- Closes the rear of a remotely driven vehicle's hull and carries its emergency controls.
- Datum: vehicle centreline and floor. The plate leans under the deck, 0.42 mm forward for each mm down. Half widths: 160 mm from z 291 to 520, 380 at z 806, 280 at z 856. All edges except the top and bottom ones meet aluminium hull panels.
- Must hold two emergency stop buttons (22 mm panel type, heads 40 mm across), one to be reached from each rear corner; a key switch of the same panel type; and a camera with an M20 thread that watches the ground behind.
- The controls reach 44 mm behind the plate and are held by nuts 26 mm across flats.
- Rain, mud and hurried hands.
- Needed: 25 a year.

The surroundings fix the outline; what I decide is where hands and the camera go. The stop buttons sit at z 745, 270 mm to each side, so a person at either corner has one within reach. From each hole's centre to the slanting edge there are about 51 mm, so the nut stays well clear of the weld.

The key switch sits between them, 110 mm off centre, where nobody who slaps a stop button will hit it. The camera is on the centreline at z 720. It stands square to the plate, and the lean makes it look down by 23 degrees, at the ground behind the vehicle, without a bracket.

The plate is flat 2.28 mm 5052-H32, laser cut with its holes and welded in. The three control holes are 22.3 mm and the camera's is 20.5, which leaves room for paint.

CAD program (build123d, mm):

```python
"""Tail plate."""

import math
from build123d import *

SKIN, HULL_BEND = 2.28, 3  # hull sheet, aluminium, and its inside radius
SEAM = 0.05  # root gap of a welded seam, each side
RELIEF = 2  # a bend stops so far short of a corner
X = Vector(1, 0, 0)
KEEL_X, KEEL_Z, KEEL_TOP = 160, 291, 520
ROOF_X, FRONT_ROOF, REAR_ROOF = 380, 743, 806  # the wheel arches' roofs begin at ROOF_X
WALL_Y = 345  # the walls of the battery bay
FRONT_KNEE, REAR_KNEE = (-553, 668), (625, 700)  # y where each roof starts to fall, z where it meets the wall
SIDE_X, BAND_Z, NOSE_BAND_Z = 718, 856, 876  # the deck's edge, and the seam under its band
CREASE_X, CREASE_Z, SILL_X, SILL_Z = 741, 715, 708, 535
NOSE_X, NOSE_Y, CORNER_Y = 279, -1112, -942
CHEEK_LEAN, NOSE_LEAN, TAIL_LEAN = 0.22, 0.42, 0.42  # set back for each mm down
BROW_X, BROW_Y, BROW_Z = 190, -1153, 850  # front edge of the ledge over the window
CHIN_Z, JAW_X, JAW_Z, KNEE_Z, CHEEK_X = 320, 172, 428, 565, 462
POD_FOOT_Z, POD_X, POD_Z = 662, 296, 770  # where the window's pod runs out into the cheek
WING_ROOT_Y, WING_X, WING_Y, WING_FLARE = 690, 808, 866, 15.4
TAIL_CORNER_X, TAIL_CORNER_Y, TAIL_X, TAIL_Y = 772, 1118, 280, 1162
STOP_X, STOP_Z, MAIN_SWITCH_X, REAR_CAMERA_Z = 270, 745, 110, 720


def flip(points):
    """The same points on the other side of the vehicle."""
    return [Vector(-p.X, p.Y, p.Z) for p in map(Vector, points)]


def across(half):
    """A whole outline from its left half."""
    return [*map(Vector, half), *flip(half)[::-1]]


def sides(outline):
    return list(zip(outline, outline[1:] + outline[:1]))


def normal(outline):
    return sum((a.cross(b) for a, b in sides(outline)), Vector()).normalized()


def facet(outline):
    """The plane of an outline."""
    return Plane(outline[0], x_dir=outline[1] - outline[0], z_dir=normal(outline))


def inward(outline, a, b):
    return normal(outline).cross(b - a).normalized()


def neighbour(a, b, outlines):
    """The outline that has an edge along a-b, and the way into it."""
    way, length = (b - a).normalized(), (b - a).length
    for other in outlines:
        for c, d in sides(other):
            ends = sorted((p - a).dot(way) for p in (c, d))
            if all((p - a).cross(way).length < 0.05 for p in (c, d)) and min(ends[1], length) - max(ends[0], 0) > 1:
                return other, inward(other, c, d)
    return None, None


def butts_on(a, b, outline):
    """Whether the edge a-b stands on the face of an outline, away from its rim."""
    if any(abs((p - outline[0]).dot(normal(outline))) > 0.05 for p in (a, b)):
        return False
    rim = Wire.make_polygon(outline)
    return any(Face(rim).distance_to(p) < 0.1 and rim.distance_to(p) > 1 for p in (a + (b - a) * f for f in (0.1, 0.9)))


def turn(u, v):
    """By how much the sheet turns between two facets that leave an edge along u and v, in radians."""
    return math.pi - math.radians(u.get_angle(v))


def fold(outlines, t, r=0, meets=()):
    """Adds one sheet of thickness t through flat outlines. Each outline after the first hangs on an earlier one by a bend
    of inside radius r. Other edges stand back so that they meet their neighbours corner to corner, ready for welding."""
    outlines = [[Vector(p) for p in o] for o in outlines]
    bends = []
    for k, child in enumerate(outlines[1:], 1):
        bends.append(next((parent, child, a, b) for parent in outlines[:k] for a, b in sides(child) if neighbour(a, b, [parent])[0]))
    solids, tangents = [], {}
    for outline in outlines:
        n, lines = normal(outline), []
        others = [o for o in [*outlines, *meets] if not all(p in outline for p in o)]
        for a, b in sides(outline):
            u, (other, v) = inward(outline, a, b), neighbour(a, b, others)
            butts = [normal(o) for o in others if butts_on(a, b, o)]
            bent = [k for k, (parent, child, *_) in enumerate(bends) if [outline, other] in ([parent, child], [child, parent])]
            if bent:
                back = (r + t / 2) * math.tan(turn(u, v) / 2)
            elif butts:
                back = t / 2 * (1 + abs(n.dot(butts[0]))) / abs(u.dot(butts[0])) + SEAM
            else:
                back = t / 2 * math.tan(turn(u, v) / 2) + SEAM if other else 0
            lines.append((a + u * back, (b - a).normalized(), u, bent))
        corners = [p + d * ((q - p).dot(u) / d.dot(u)) for (p, d, *_), (q, _, u, _) in zip(lines[-1:] + lines, lines)]
        for (a, b), (_, _, u, bent) in zip(sides(corners), lines):
            if bent:
                tangents.setdefault(bent[0], []).append((a, b, u))
        solids.append(Solid.extrude(Face(Wire.make_polygon([p - n * t / 2 for p in corners])), n * t))
    for (a, b, u), (c, d, v) in tangents.values():
        way = (b - a).normalized()
        lo, hi = sorted((p - a).dot(way) for p in (c, d))
        a, b = a + way * (max(lo, 0) + RELIEF), a + way * (min(hi, (b - a).length) - RELIEF)
        hollow = (v - u * v.dot(u)).normalized()
        strip = Face(Wire.make_polygon([a - hollow * t / 2, b - hollow * t / 2, b + hollow * t / 2, a + hollow * t / 2]))
        solids.append(Solid.revolve(strip, math.degrees(turn(u, v)), Axis(a + hollow * (r + t / 2), hollow.cross(u))))
    add(solids)


def pierce(points, way, d, reach=8):
    """Holes through a wall at the points."""
    way = Vector(way).normalized()
    add([Solid.make_cylinder(d / 2, 2 * reach, Plane(Vector(p) - way * reach, z_dir=way)) for p in points], mode=Mode.SUBTRACT)


def both(points):
    """Each point and its twin on the other side."""
    return [q for p in points for q in (Vector(p), *flip([p]))]


def side(y, z):
    """A point on the left side, above or below its crease."""
    x, edge = (SIDE_X, BAND_Z) if z >= CREASE_Z else (SILL_X, SILL_Z)
    return Vector(CREASE_X + (x - CREASE_X) * (z - CREASE_Z) / (edge - CREASE_Z), y, z)


def cheek(x, z):
    return Vector(x, NOSE_Y + (x - NOSE_X) * (CORNER_Y - NOSE_Y) / (SIDE_X - NOSE_X) + CHEEK_LEAN * (NOSE_BAND_Z - z), z)


def nose(x, z):
    return Vector(x, BROW_Y + NOSE_LEAN * (BROW_Z - z), z)


def nose_crease(z):
    """Where the nose plate meets the cheek."""
    return nose((nose(0, z).Y - cheek(0, z).Y) / (cheek(1, z).Y - cheek(0, z).Y), z)


def tail(x, z):
    return Vector(x, TAIL_Y - TAIL_LEAN * (BAND_Z - z), z)


def flank(z, roof):
    """The half width of the hull where it widens from the keel to a roof."""
    return KEEL_X + (ROOF_X - KEEL_X) * (z - KEEL_TOP) / (roof - KEEL_TOP)


def meet(a, b, plane):
    """Where the line a-b goes through a plane."""
    return a + (b - a) * ((plane.origin - a).dot(plane.z_dir) / (b - a).dot(plane.z_dir))


CHIN = Vector(KEEL_X, nose(0, CHIN_Z).Y, KEEL_Z)
BROW, LEDGE, POD = nose(BROW_X, BROW_Z), cheek(NOSE_X, NOSE_BAND_Z), cheek(POD_X, POD_Z)
CORNER, CORNER_FOOT = cheek(SIDE_X, BAND_Z), cheek(side(0, FRONT_ROOF).X, FRONT_ROOF)
TAIL_CORNER, TAIL_ROOF = Vector(TAIL_CORNER_X, TAIL_CORNER_Y, BAND_Z), tail(ROOF_X, REAR_ROOF)
TAIL_CHEEK = facet([tail(TAIL_X, BAND_Z), TAIL_ROOF, TAIL_CORNER])
WING_ROOT, WING, WING_FOOT = side(WING_ROOT_Y, BAND_Z), Vector(WING_X, WING_Y, BAND_Z), Vector(WING_X + WING_FLARE, WING_Y, REAR_ROOF)
WING_ROOT_FOOT = meet(side(0, REAR_ROOF), side(1, REAR_ROOF), facet([WING_ROOT, WING, WING_FOOT]))
TAIL_FOOT = meet(WING_FOOT, WING_FOOT + TAIL_CORNER - WING, TAIL_CHEEK)
FLANK_CREASE = meet(nose_crease(KNEE_Z), nose_crease(POD_FOOT_Z), facet([Vector(KEEL_X, 0, KEEL_TOP), Vector(KEEL_X, 1, KEEL_TOP), Vector(ROOF_X, 0, FRONT_ROOF)]))


def arch(way, roof, knee):
    """The wall of the battery bay, and the ramp above it up to the edge where it meets the roof."""
    y, (knee_y, knee_z) = way * WALL_Y, knee
    low, high = [Vector(flank(knee_z, roof), y, knee_z), side(y, knee_z)], [Vector(ROOF_X, knee_y, roof), side(knee_y, roof)]
    crease = side(y + (knee_y - y) * (CREASE_Z - knee_z) / (roof - knee_z), CREASE_Z)
    return [Vector(KEEL_X, y, KEEL_Z), side(y, SILL_Z), low[1], low[0], Vector(KEEL_X, y, KEEL_TOP)], [*low, crease, *high[::-1]]


FRONT_WALL, FRONT_RAMP = arch(-1, FRONT_ROOF, FRONT_KNEE)
REAR_WALL, REAR_RAMP = arch(1, REAR_ROOF, REAR_KNEE)
HULL = {
    "nose": across([nose(KEEL_X + SKIN, CHIN_Z), nose(JAW_X, JAW_Z), nose_crease(KNEE_Z), nose_crease(POD_FOOT_Z), BROW]),
    "chin": across([CHIN + X * SKIN, nose(KEEL_X + SKIN, CHIN_Z)]),
    "ledge": across([BROW, LEDGE]),
    "upper gusset": [BROW, POD, LEDGE],
    "lower gusset": [BROW, nose_crease(POD_FOOT_Z), POD],
    "cheek": [CORNER, LEDGE, POD, nose_crease(POD_FOOT_Z), nose_crease(KNEE_Z), cheek(CHEEK_X, FRONT_ROOF), CORNER_FOOT],
    "upper side": [CORNER, CORNER_FOOT, FRONT_RAMP[3], FRONT_RAMP[2], REAR_RAMP[2], REAR_RAMP[3], WING_ROOT_FOOT, WING_ROOT],
    "lower side": [FRONT_RAMP[2], FRONT_WALL[2], FRONT_WALL[1], REAR_WALL[1], REAR_WALL[2], REAR_RAMP[2]],
    "bilge": [*FRONT_WALL[:2], *REAR_WALL[1::-1]],
    "front wall": FRONT_WALL, "front ramp": FRONT_RAMP,
    "front roof": [FRONT_RAMP[4], FRONT_RAMP[3], CORNER_FOOT, cheek(ROOF_X, FRONT_ROOF)],
    "front keel": [FRONT_WALL[0], FRONT_WALL[4], nose(KEEL_X, KEEL_TOP), nose(KEEL_X, CHIN_Z), CHIN],
    "front flank": [FRONT_WALL[4], FRONT_WALL[3], FRONT_RAMP[4], cheek(ROOF_X, FRONT_ROOF), FLANK_CREASE, nose(KEEL_X, KEEL_TOP)],
    "rear wall": REAR_WALL, "rear ramp": REAR_RAMP,
    "rear roof": [REAR_RAMP[4], REAR_RAMP[3], WING_ROOT_FOOT, WING_FOOT, TAIL_FOOT, TAIL_ROOF],
    "rear keel": [REAR_WALL[0], REAR_WALL[4], tail(KEEL_X, KEEL_TOP), tail(KEEL_X, KEEL_Z)],
    "rear flank": [REAR_WALL[4], REAR_WALL[3], REAR_RAMP[4], TAIL_ROOF, tail(KEEL_X, KEEL_TOP)],
    "wing front": [WING_ROOT, WING_ROOT_FOOT, WING_FOOT, WING],
    "wing side": [WING, WING_FOOT, TAIL_FOOT, TAIL_CORNER],
    "tail cheek": [TAIL_CORNER, TAIL_FOOT, TAIL_ROOF, tail(TAIL_X, BAND_Z)],
    "tail": across([tail(KEEL_X, KEEL_Z), tail(KEEL_X, KEEL_TOP), TAIL_ROOF, tail(TAIL_X, BAND_Z)]),
}


def hull_sheet(*names):
    fold([HULL[name] for name in names], SKIN, HULL_BEND, [*HULL.values(), *map(flip, HULL.values())])


def outside(name, at, x=X):
    """The plane of a facet's outer face, with its origin over a point."""
    n = normal(HULL[name])
    n *= math.copysign(1, n.dot(at - Vector(0, 0, FRONT_ROOF)))
    return Plane(at + n * SKIN / 2, x_dir=x, z_dir=n)


TAIL_FACE = outside("tail", tail(0, REAR_CAMERA_Z))
STOPS = both([tail(STOP_X, STOP_Z) + TAIL_FACE.z_dir * SKIN / 2])
MAIN_SWITCH = tail(MAIN_SWITCH_X, STOP_Z) + TAIL_FACE.z_dir * SKIN / 2

with BuildPart() as plate:
    hull_sheet("tail")
    pierce([*STOPS, MAIN_SWITCH], TAIL_FACE.z_dir, 22.3)
    pierce([TAIL_FACE.origin], TAIL_FACE.z_dir, 20.5)

result = plate.part
```
